A cable plug needs the load-bearing half of its housing, 100,000 a year, for a 14 x 8.95 mm port cage at 0 to 70 °C. From the stop shoulder (x) and back face (z) it ends at x 47.5, is 13.55 wide and meets its cover at z 6.3, with the last 10.4 open, 11.9 wide, for the port's connector. It seats a card 1.0 x 11.4 (x 13.8 to 37.7) against the cover, a hexagonal ferrule 6.2 across flats (x −6.9 to −2.9, axis z 3.8) pulling back with 90 N, a boot flange 10 x 1.2 at x −9, latch feet 11.3 x 3.4 at x 2.3 sinking 1.0 on 2 mm springs at y ±3.95, and slider arms (outer faces y ±3.9, lower edge z 5.55) moving back 3 against 2 mm springs at y ±3.7, z 2.5, from x 4.8. An earthing spring band lies round both halves (x 0.5 to 8.8) in a seat 0.2 deep, a side label 26.4 x 5 is centred at x 23, and the slider's pull tab rests on the rear end at x −10. The card has a round notch, 1.7 across, in each side at x 31.5.

Most pieces of the plug locate here, so I put their seats in one zinc die casting, nickel plated, with threads cut afterwards.

The ferrule's 90 N goes into a wall behind its hexagonal seat. Three of its corners overlap the wall's 6.1 mm hole, on about 1.8 mm², which gives 50 MPa.

Beside the mouth the walls are at most 0.78 thick, too thin for screws. They carry hooks for the cover instead, and two M1.6 threads stand in the head. The mouth's sides have 0.5° of draft, as in the latch's well, which leaves 11.9 down to the floor. The 1.5° of the chips' room would narrow the mouth to 11.8 at its lower lip, 0.1 short.

The card's ledges lie 0.1 below it, and four pips, 0.14 high, press it on the cover. The two posts in the card's notches run on down to the floor of the chips' room, at z 0.9. Ending at the ledges, they would overhang the room's sides by 0.17, an undercut that would lock the casting on its core. They too have 0.5° of draft, as 1.5° would bring their feet out into the side label's recess by 0.06. The latch's well leaves about 0.06 before and behind the feet, and pegs centre its springs. Round-bottomed troughs hold the return springs; their rear wall, at x 4.8, also ends the slider's stroke.

The part in FreeCAD (millimetres):

```python
"""Base shell."""

import FreeCAD as App
import Part
from FreeCAD import Vector
from math import cos, radians, sin, tan

WIDTH, HEIGHT, NOSE = 13.55, 8.55, 47.5
OPENING, OPENING_W = NOSE - 10.4, 12
CARD_T = 1
CARD_W = 9.2
SPLIT = HEIGHT - 2.25  # the shells part at the card's outer face
CARD_Z = SPLIT - CARD_T
HEAD_L, HEAD_W, HEAD_BACK, HEAD_TOP = 10, 13.8, -1.9, 9.9
DRAFT, CORE_DRAFT, PLAY, RUN, GUIDE = 1, 1.5, 0.1, 0.15, 0.05  # play a side where pieces sit, where they pass, and where they are guided
SHUT, EDGE_R = 3.5, 0.6  # the lean of faces where a tool's halves shut on each other, and the shells' long edges
FINE_DRAFT = 0.5  # for the mouth, the card's posts and the latch's well
CRUSH = 0.04  # what the shut shells take up on ferrule and card
SEAT_L, SEAT_DEPTH = 9, 0.2  # the band lies below the shell's faces, behind a step
SEAT_W = WIDTH - 2 * SEAT_DEPTH
NOSE_CHAMFER, LIP_L, LIP_H, PANEL_REAR, PANEL_FRONT = 1.6, 1.8, 2.6, 9.7, 43.5
SCREW_X = -3.5
SCREW_Y = 5.35
SCREWS = [(SCREW_X, SCREW_Y), (SCREW_X, -SCREW_Y)]
SCREW_D = 1.6
TAP_DRILL = 1.25
TAP_DEPTH = 4.6
DOWEL_X, DOWEL_D = -6.1, 1.2  # cast dowels bring the cover's window over the latch's well
DOWELS = [(DOWEL_X, SCREW_Y, SPLIT), (DOWEL_X, -SCREW_Y, SPLIT)]
WALL = 1
FLOOR = 0.9
DECK = 4.7
ROOM_W = 10.2
TOE_TIP, TOE_TOP, HOOK_X = OPENING + 1.3, SPLIT + 1.2, OPENING + 0.25  # the cover's toes wedge under hooks at the nose
HOOK_NOTCH = [(OPENING - 3, SPLIT), (TOE_TIP + RUN, SPLIT), (TOE_TIP + RUN, TOE_TOP),
              (HOOK_X, TOE_TOP + RUN), (HOOK_X, HEAD_TOP), (OPENING - 3, HEAD_TOP)]
LABEL_X, LABEL_L, LABEL_W, SIDE_LABEL_W, LABEL_T, LABEL_R = 23, 26.4, 11.4, 5, 0.1, 0.8
SIDE_LABEL = (App.Placement(Vector(LABEL_X, WIDTH / 2, SPLIT), App.Rotation(Vector(1, 0, 0), -90 - DRAFT))
              * App.Placement(Vector(0, SIDE_LABEL_W / 2 + 0.4, -LABEL_T), App.Rotation()))
AXIS_Z, CABLE_D = 3.8, 6
NECK_D = 7.4
FLANGE_X = -9
FLANGE_T = 1.2
FLANGE_W = 10
FLANGE_BOTTOM = -0.7
JACKET_END, BRAID_T = -2.3, 0.25
BRAID_D = CABLE_D + 2 * BRAID_T
FERRULE_REAR = -6.9
FERRULE_FRONT = -2.9
FERRULE_AF = 6.2
FERRULE_R = 0.7
FLARE = 0.3
PAIR_END = 16.5
BOARD_REAR = 13.8
BOARD_W = 11.4
POST_X = 31.5
POST_D = 1.6
POSTS = [(POST_X, BOARD_W / 2), (POST_X, -BOARD_W / 2)]
LEDGE, PEG_D, PEG_H = CARD_Z - PLAY, 0.9, 0.7  # pegs on the posts centre the cover
PIPS = [(x, side * (BOARD_W + ROOM_W) / 4, LEDGE) for x in (PAIR_END, OPENING - 1.6) for side in (1, -1)]  # they press the card on the cover
LEG_X = 2.3
LEG_L = 3.4
LEG_W = 11.3
CHANNEL_W = 4.5
LEG_REAR, LEG_FRONT = LEG_X - LEG_L / 2, LEG_X + LEG_L / 2
SPRING_Y = 3.95
SPRING_D = 2
SPRINGS = [(LEG_X, SPRING_Y), (LEG_X, -SPRING_Y)]
STROKE = 3
STRIP_T = 0.4
ARM_Y = 3.9
ARM_LOW = 5.55
SLIDE_W = 2 * (ARM_Y + PLAY)
GROOVE_W = 0.8
RETURN_X = 4.8
RETURN_Z = 2.5
RETURN_L = 7.6
RETURN_Y, PUSH_X = ARM_Y - STRIP_T / 2, RETURN_X + RETURN_L
DIMPLE_X, DIMPLE_Y, DIMPLE_D, DIMPLE_H = 6.6, 4.6, 0.7, 0.06


def rectangle(x0, x1, width, z, r, y):
    """A level rectangle about y; r rounds its corners."""
    x0, x1, y0, y1 = x0 + r, x1 - r, y - width / 2 + r, y + width / 2 - r
    corners = [Vector(x1, y1, z), Vector(x0, y1, z), Vector(x0, y0, z), Vector(x1, y0, z)]
    if not r:
        return Part.makePolygon(corners + corners[:1])
    arcs = [Part.makeCircle(r, corner, Vector(0, 0, 1), 90 * i, 90 * i + 90) for i, corner in enumerate(corners)]
    edges = []
    for arc, following in zip(arcs, arcs[1:] + arcs[:1]):
        edges += [arc, Part.makeLine(arc.valueAt(arc.LastParameter), following.valueAt(following.FirstParameter))]
    return Part.Wire(edges)


def pad(x0, x1, width, z0, z1, taper=0, r=0, y=0, edge=0):
    """A block that is sized at z0 and tapers toward z1; r rounds its corners, edge its rim at z1."""
    inset = abs(z1 - z0) * tan(radians(taper))
    start = rectangle(x0, x1, width, z0, r, y)
    end = rectangle(x0 + inset, x1 - inset, width - 2 * inset, z1, r - inset if r else 0, y)
    block = Part.makeLoft([start, end], True, True)
    if edge:
        rim = [e for e in block.Edges if abs(e.CenterOfMass.z - z1) < 1e-5]
        if not r:  # only the long edges
            rim = [e for e in rim if abs(e.CenterOfMass.y - y) > 1e-5]
        block = block.makeFillet(edge, rim)
    return block


def across(points, width):
    """A side profile (x, z), width wide about the middle."""
    outline = [Vector(x, -width / 2, z) for x, z in points + points[:1]]
    return Part.Face(Part.makePolygon(outline)).extrude(Vector(0, width, 0))


def cones(points, r0, r1, height):
    """Upright cones that stand on the points."""
    return [Part.makeCone(r0, r1, height, Vector(*point)) for point in points]


def cradle(x0, x1, d, flare=0, y=0, z=AXIS_Z):
    """A round-bottomed slot with drafted sides, open toward the cover; flare widens it at x0."""
    s, c = sin(radians(CORE_DRAFT)), cos(radians(CORE_DRAFT))

    def section(x, r):
        left, right = Vector(x, y - r * c, z - r * s), Vector(x, y + r * c, z - r * s)
        arc = Part.Arc(left, Vector(x, y, z - r), right).toShape()
        sides = Part.makePolygon([right, right + Vector(0, 4 * s, 4 * c), left + Vector(0, -4 * s, 4 * c), left])
        return Part.Wire([arc] + sides.Edges)

    if flare:
        return Part.makeLoft([section(x0, d / 2 + flare), section(x1, d / 2)], True, True)
    return Part.Face(section(x0, d / 2)).extrude(Vector(x1 - x0, 0, 0))


def crimp(reach=0):
    """The ferrule's hexagon; reach lengthens it at each end."""
    corner = FERRULE_AF / 2 / cos(radians(30))
    points = [Vector(FERRULE_REAR - reach, corner * cos(radians(a)), AXIS_Z + corner * sin(radians(a)))
              for a in range(30, 390, 60)]
    hexagon = Part.Face(Part.makePolygon(points + points[:1]))
    prism = hexagon.extrude(Vector(FERRULE_FRONT - FERRULE_REAR + 2 * reach, 0, 0))
    return prism.makeFillet(FERRULE_R, [e for e in prism.Edges if e.BoundBox.XLength > 1])


def dimples(z, grow=0):
    """The band's two dimples on a face at z."""
    points = [(DIMPLE_X, s * DIMPLE_Y, z) for s in (1, -1)]
    return cones(points, DIMPLE_D / 2 + DIMPLE_H + grow, DIMPLE_D / 2 + grow, DIMPLE_H)


def base_outside():
    outside = (
        pad(SEAT_L, NOSE, WIDTH, SPLIT, 0, DRAFT, edge=EDGE_R)
        .fuse(pad(-1, SEAT_L + 1, SEAT_W, SPLIT, SEAT_DEPTH, DRAFT, edge=EDGE_R))  # the band's seat
        .fuse(pad(-HEAD_L, 0, HEAD_W, SPLIT, HEAD_BACK, DRAFT, 0.5, edge=0.2))
        .cut(across([(NOSE - NOSE_CHAMFER, 0), (NOSE, 0), (NOSE, NOSE_CHAMFER)], HEAD_W))
    )
    for x, side, z in ((NOSE, 1, 0), (-HEAD_L, -1, HEAD_BACK)):  # both open ends lean, and the tab's heel stands clear
        outside = outside.cut(across([(x, SPLIT), (x, z), (x - side * (SPLIT - z) * tan(radians(SHUT)), z)], HEAD_W))
    outside = outside.cut(pad(PANEL_REAR, PANEL_FRONT, LABEL_W, 0, LABEL_T, r=LABEL_R))
    # the side label's recess runs out at the seam
    half = LABEL_L / 2 + PLAY
    recess = pad(-half, half, SIDE_LABEL_W + 2 + 2 * PLAY, 0, 2 * LABEL_T, r=LABEL_R + PLAY, y=-1)
    recess.Placement = SIDE_LABEL
    return outside.cut(recess).cut(dimples(SEAT_DEPTH, PLAY)).removeSplitter()


def base_casting():
    # skirts beside the card, each with a hook for the cover
    base = (
        base_outside()
        .fuse(pad(OPENING, NOSE, WIDTH, SPLIT, HEIGHT, DRAFT))
        .cut(across(HOOK_NOTCH, HEAD_W))
        .cut(pad(OPENING, NOSE + 1, OPENING_W, SPLIT, HEIGHT, -DRAFT))
        .cut(pad(OPENING, NOSE + 1, OPENING_W, SPLIT, LIP_H, FINE_DRAFT))
        .cut(pad(OPENING, NOSE - LIP_L, OPENING_W, SPLIT, FLOOR, FINE_DRAFT, edge=0.4))
        .removeSplitter()
    )
    # room for the chips, ledges and posts for the board
    post_foot = POST_D / 2 + (SPLIT - FLOOR) * tan(radians(FINE_DRAFT))  # the posts rise from the room's floor, so that the core draws
    posts = cones([(x, y, FLOOR) for x, y in POSTS], post_foot, POST_D / 2, SPLIT - FLOOR)
    pegs = [(POST_X, side * ((OPENING_W - PEG_D) / 2 - PLAY), SPLIT) for side in (1, -1)]
    base = (
        base
        .cut(pad(BOARD_REAR, OPENING - WALL, ROOM_W, SPLIT, FLOOR, CORE_DRAFT, 0.8, edge=0.4))
        .cut(pad(BOARD_REAR - 0.3, OPENING + 1, BOARD_W + 2 * PLAY, LEDGE, SPLIT))
        .cut(pad(OPENING - 2, OPENING + 1, CARD_W, LEDGE - 0.2, SPLIT))
        .fuse(posts)
        .fuse(cones(pegs, PEG_D / 2, PEG_D / 2 - 0.05, PEG_H))
        .fuse(cones(PIPS, 0.15, 0.05, PLAY + CRUSH))
        .fuse(cones(DOWELS, DOWEL_D / 2, DOWEL_D / 2 - 0.1, PEG_H))
        .removeSplitter()
    )
    # well for the latch, pegs for its springs, way for the slider and the pairs
    base = (
        base
        .cut(pad(LEG_REAR - PLAY, LEG_FRONT + PLAY, LEG_W + 2 * RUN, SPLIT, FLOOR, FINE_DRAFT, 0.4, edge=0.3))  # the draft leaves GUIDE at the feet
        .cut(pad(-HEAD_L, LEG_X, SLIDE_W, ARM_LOW - PLAY, SPLIT, -DRAFT))
        .cut(pad(LEG_REAR - 0.7, LEG_X, SLIDE_W + 2 * PLAY, ARM_LOW - 3 * PLAY, SPLIT, -DRAFT))  # relief for the cams at the end of the stroke
        .cut(pad(LEG_X, BOARD_REAR + 1, SLIDE_W + 2 * PLAY, DECK, SPLIT, -DRAFT))
        .cut(pad(JACKET_END, LEG_X, CHANNEL_W, SPLIT, FLOOR, CORE_DRAFT))
        .cut(pad(FERRULE_FRONT - 2 * PLAY, LEG_REAR - WALL - 0.4, BRAID_D + 2 * PLAY, SPLIT, FLANGE_BOTTOM, CORE_DRAFT))
        .fuse(cones([(x, y, FLOOR) for x, y in SPRINGS], 0.7, 0.6, 0.8))
        .removeSplitter()
    )
    # troughs for the return springs, slotted for the slider's lugs; their rear wall ends the stroke
    base = (
        base
        .cut(pad(LEG_X, BOARD_REAR + 1, CHANNEL_W, RETURN_Z + 0.6, SPLIT, -DRAFT))
        .cut(pad(RETURN_X, BOARD_REAR + 1, 2 * RETURN_Y, RETURN_Z + 0.6, SPLIT))
        .cut(pad(LEG_X, BOARD_REAR + 2, CHANNEL_W - 0.8, DECK, FLOOR, CORE_DRAFT, edge=0.4))
    )
    for y in (RETURN_Y, -RETURN_Y):
        base = (
            base
            .cut(cradle(RETURN_X, PUSH_X + 0.2, SPRING_D + 2 * PLAY, y=y, z=RETURN_Z))
            .cut(pad(PUSH_X - STROKE - 0.3, BOARD_REAR + 1, GROOVE_W, FLOOR, SPLIT, -DRAFT, y=y))
        )
    # seats for the boot and the ferrule; the wall between them takes the cable's pull
    return (
        base
        .removeSplitter()
        .cut(cradle(-HEAD_L, FLANGE_X + PLAY, NECK_D, FLARE))
        .cut(pad(FLANGE_X - GUIDE, FLANGE_X + FLANGE_T + 2 * PLAY, FLANGE_W + 0.4, SPLIT, FLANGE_BOTTOM - PLAY, DRAFT, 0.4))
        .cut(cradle(FLANGE_X + PLAY, FERRULE_REAR, CABLE_D + PLAY))
        .cut(crimp(reach=CRUSH))
        .cut(pad(FERRULE_REAR - CRUSH, FERRULE_FRONT + CRUSH, FERRULE_AF, AXIS_Z - 1.3, SPLIT, -DRAFT))
    )


result = base_casting()
for x, y in SCREWS:
    top, down = Vector(x, y, SPLIT), Vector(0, 0, -1)
    result = result.cut(Part.makeCylinder(TAP_DRILL / 2, SPLIT - HEAD_BACK + 1, top, down))
    result = result.cut(Part.makeCylinder(SCREW_D / 2, TAP_DEPTH, top, down))
result = result.removeSplitter()
Part.show(result)
```
